- Covers the camera head, antennas and video unit of an indoor quadcopter, meets walls first, and lets in part of the fan's 1.4 l/s or so of cooling air; the rest enters over the battery.
- Datum: rotors' middle, z from the floor, −y forward (mm).
- Base plate: z 39.5 to 42.5, front end at y −107; 43 wide at −103, 57 at −59.
- Camera: tilts ±45° about y −101.5, z 56; sweeps radius 12.5, 17.2 wide; lens front 8 ahead of the axis. Pivot heads, diameter 5, turn out to x ±19.2.
- M2 inserts facing outward: ±23.6, −98.5, 48 and ±20.1, −47, 69.5.
- Guards: z 61.5 to 63.9, outboard of x 24, behind y −80.5; tongues in to x 21, y −46 to −30.
- Mid shell starts at y −59 below the guards, −38.2 above.
- Antennas: ±13, −68.5, diameter 9, top z 79.
- Height limit z 100.
- 300 a year.

Hollows, slots and a curved skin in one piece suit powder printing in PA12, which is also tough enough for daily knocks. It is printed crown up, so the layers run along the cheeks. Most walls are 2 mm.

The front face is hollow. Two horns reach y −115, while the level lens stops at −109.5, so a flat wall meets the horns 5.5 mm before the glass. The cross-shaped window is 28.4 mm wide and 25 mm high; the cradle swings in it and the cooling air enters round it. At full up tilt the brow crops the view beyond about 20° above the lens axis.

Inside each shoulder a hollow keeps 0.8 mm clear of the turning pivot heads. The skin is cut back above the guards and slotted for their tongues, with 0.3 mm of play. The shell slides on from the front and is held by four recessed side screws, each bearing on 1.3 mm of nylon.

The part in CadQuery (millimetres):

```python
"""Nose shell."""

import cadquery as cq

SIDES = (1, -1)
PLAY = 0.3                                    # round printed pieces that slip into place
M2_BORE = 4.4
M2_FREE = 2.7                                 # clearance hole where a printed piece sets the pitch
PLATE_Z = 39.5
MID_FRONT = -59
TONGUE = [(16, -107), (21.5, -103), (26.5, -80), (28.5, MID_FRONT)]    # under the nose
GUARD_Z = 61.5
GUARD_T = 2.4
GUARD_ROOT = 24
GUARD_TIP = -80.5
GUARD_TONGUE = (-46, -30)
STEP_R = 1.7
WALL = 2
NOSE_FRONT, NOSE_REAR, COLLAR_W = -115, -38.5, 23.7
NOSE = [(-118, 67, 69.2, 18, 58.5, 22, 52.5), (-108, 71, 74.2, 18.8, 62.5, 24.8, 54.2), (-98, 75, 78.6, 19.6, 66, 27, 55.6),
        (-88, 79, 82.5, 20.4, 68.5, 28.8, 57), (-78, 83, 85.8, 21.3, 70.5, 30.3, 58.4), (-68, 87, 88.4, 22.2, 72, 31.3, 60),
        (-58, 89.7, 89.9, 23, 73.5, 32, 61.5), (-48, 90.5, 90.5, 23.4, 73.5, 32.3, 62), (-38, 90.3, 90.3, 23.5, 73.5, 32.3, 62)]
CHANNEL, RIDGE_DROP = (6, 9.5), 10
BROW_Y, HORN_X = -110, 15
CHEEK_PANEL = [(29.4, -79), (31.5, MID_FRONT)]   # the flat, sunk panel under each guard
WINDOW = [(9, 43), (9, 53.5), (14.2, 53.5), (14.2, 63.5), (9, 64.5), (7.5, 68)]
BROW_R, SILL_DEPTH = 0.9, 1
SCREW_WALL = 1.3                              # under the head of a side screw
CHEEK_SCREW, CROWN_SCREW = (23.6, -98.5, 48), (20.1, -47, 69.5)
HOOD_W = 20
TILT_Y = -101.5
TILT_Z = 56
CHEEK_X = (13.4, 16.4)
PIVOT_FLANGE = (8.1, 0.8)
PIVOT_X = CHEEK_X[1] + PIVOT_FLANGE[1]                               # outer face of each bearing
PIVOT_HEAD, PIVOT_ROOM = (5, 2), 0.8                                 # its head turns with the camera, so far clear of the nose shell


def box(x, y, z):
    """A block between two values on each axis."""
    return cq.Solid.makeBox(*(abs(b - a) for a, b in (x, y, z)), cq.Vector(min(x), min(y), min(z)))


def rod(start, way, d, length):
    return cq.Solid.makeCylinder(d / 2, length, cq.Vector(*start), cq.Vector(*way))


def both_halves(points):
    """A symmetric outline from the points of its +x half."""
    return points + [(-x, y) for x, y in points[::-1]]


def front_plane(y):
    """Across the aircraft at y: x to the right, z up, extruding toward the nose."""
    return cq.Workplane("XZ", origin=(0, y, 0))


def cut_all(body, tools):
    for tool in tools:
        body = body.cut(tool)
    return body


def side_pad(screw, s):
    """The pad inside a shell that a side screw bears on."""
    x, y, z = screw
    return rod((s * x, y, z), (s, 0, 0), 7, 2.6)


def side_hole(screw, s):
    x, y, z = screw
    return [rod((s * (x - 1), y, z), (s, 0, 0), M2_FREE, 5), rod((s * (x + SCREW_WALL), y, z), (s, 0, 0), M2_BORE, 6)]


def nose_section(row, wall=0):
    """Channel, ridge, flank, shoulder and cheek at one place along the nose; with wall, the room inside."""
    y, floor, ridge, width, shoulder, cheek, edge = row
    floor, ridge, width, cheek = floor - 1.1 * wall, ridge - 1.1 * wall, width - wall, cheek - wall
    shoulder, edge, drop = shoulder - 0.6 * wall, edge - 0.6 * wall, RIDGE_DROP - 0.6 * wall
    (a, b), foot, ledge = (x + 0.6 * wall for x in CHANNEL), PLATE_Z - wall, edge + (shoulder - edge) / 4
    half = [[(a, floor), ((a + b) / 2, floor), ((a + b) / 2 - 1, ridge), (b, ridge)],
            [(b, ridge), (b + 0.62 * (width - b), ridge), (width, ridge - 0.4 * drop), (width, ridge - drop)],
            [(width, ridge - drop), (width, shoulder)],
            [(width, shoulder), (width, ledge), (cheek, ledge), (cheek, edge)],
            [(cheek, edge), (cheek, foot)]]
    curves = [[(-a, floor), (a, floor)], *half, [(cheek, foot), (-cheek, foot)], *([(-x, z) for x, z in c[::-1]] for c in half[::-1])]
    edges = []
    for c in curves:
        points = [cq.Vector(x, y, z) for x, z in c]
        edges.append(cq.Edge.makeLine(*points) if len(c) == 2 else cq.Edge.makeBezier(points))
    return cq.Wire.assembleEdges(edges)


def nose_loft(wall=0):
    return cq.Workplane(obj=cq.Solid.makeLoft([nose_section(row, wall) for row in NOSE]))


def nose_front(back):
    """All that lies ahead of the nose's hollow face, moved back by so much."""
    return (
        cq.Workplane("XY", origin=(0, back, PLATE_Z - 5))
        .moveTo(-HORN_X, NOSE_FRONT)
        .threePointArc((0, BROW_Y), (HORN_X, NOSE_FRONT))
        .lineTo(17, NOSE_FRONT)
        .lineTo(19, NOSE_FRONT + 2)
        .threePointArc((23, -110.5), (26, -105))
        .lineTo(30, -95)
        .lineTo(40, -95)
        .lineTo(40, -130)
        .lineTo(-40, -130)
        .lineTo(-40, -95)
        .lineTo(-30, -95)
        .lineTo(-26, -105)
        .threePointArc((-23, -110.5), (-19, NOSE_FRONT + 2))
        .lineTo(-17, NOSE_FRONT)
        .close()
        .extrude(60)
    )


def over_guards(wall):
    return [box((s * (COLLAR_W - wall), s * 40), (GUARD_TIP - PLAY - wall, 0), (GUARD_Z - PLAY - wall, 100)) for s in SIDES]


def tongue_slots():
    """Room for the guards' tongues, open at the shell's rear edge."""
    spare = STEP_R + PLAY
    return [box((s * HOOD_W, s * GUARD_ROOT), (GUARD_TONGUE[0] - spare, GUARD_TONGUE[1] + spare), (GUARD_Z, GUARD_Z + GUARD_T + PLAY)) for s in SIDES]


def make_nose():
    # hollows in both shoulders, round the heads of the pivot screws
    pivot_room = (
        cq.Workplane("XY")
        .cylinder(2 * (PIVOT_X + PIVOT_HEAD[1] + PIVOT_ROOM), PIVOT_HEAD[0] / 2 + PIVOT_ROOM)
        .edges("%CIRCLE")
        .fillet(1)
        .rotate((0, 0, 0), (0, 1, 0), 90)
        .translate((0, TILT_Y, TILT_Z))
    )

    room = cut_all(nose_loft(WALL), [nose_front(WALL + 0.5), *over_guards(WALL)])
    room = room.cut(box((-40, 40), (-120, TONGUE[0][1] - 0.3), (0, PLATE_Z + WALL)))   # lip ahead of the base plate

    nose = nose_loft().cut(nose_front(0))
    nose = (
        nose.edges()
        .filter(lambda e: e.positionAt(0.5).y < BROW_Y and e.positionAt(0.5).z > GUARD_Z)
        .fillet(BROW_R)
    )
    nose = cut_all(nose, [*over_guards(0), room, pivot_room])
    nose = cut_all(nose, [box((-40, 40), (NOSE_REAR, 0), (0, 100)), box((-40, 40), (MID_FRONT - PLAY, 0), (0, GUARD_Z + PLAY)), *tongue_slots()])

    sill_x, sill_z = WINDOW[0]
    sill = nose_front(SILL_DEPTH).intersect(cq.Workplane(obj=box((-sill_x, sill_x), (-120, 0), (0, sill_z + 2))))
    nose = nose.cut(sill)   # the sill lies back between the cheeks

    window = (
        front_plane(BROW_Y + WALL + 1)
        .polyline(both_halves(WINDOW))
        .close()
        .extrude(12)
        .edges("|Y")
        .fillet(1.6)
    )
    nose = nose.cut(window)

    for s in SIDES:
        panel = [(s * x, y) for x, y in CHEEK_PANEL + [(40, MID_FRONT), (40, CHEEK_PANEL[0][1])]]
        nose = nose.cut(cq.Workplane("XY").polyline(panel).close().extrude(GUARD_Z))
        for screw in (CHEEK_SCREW, CROWN_SCREW):
            nose = nose.union(cq.Workplane(obj=side_pad(screw, s)))
            nose = cut_all(nose, side_hole(screw, s))
    return nose


result = make_nose()
```
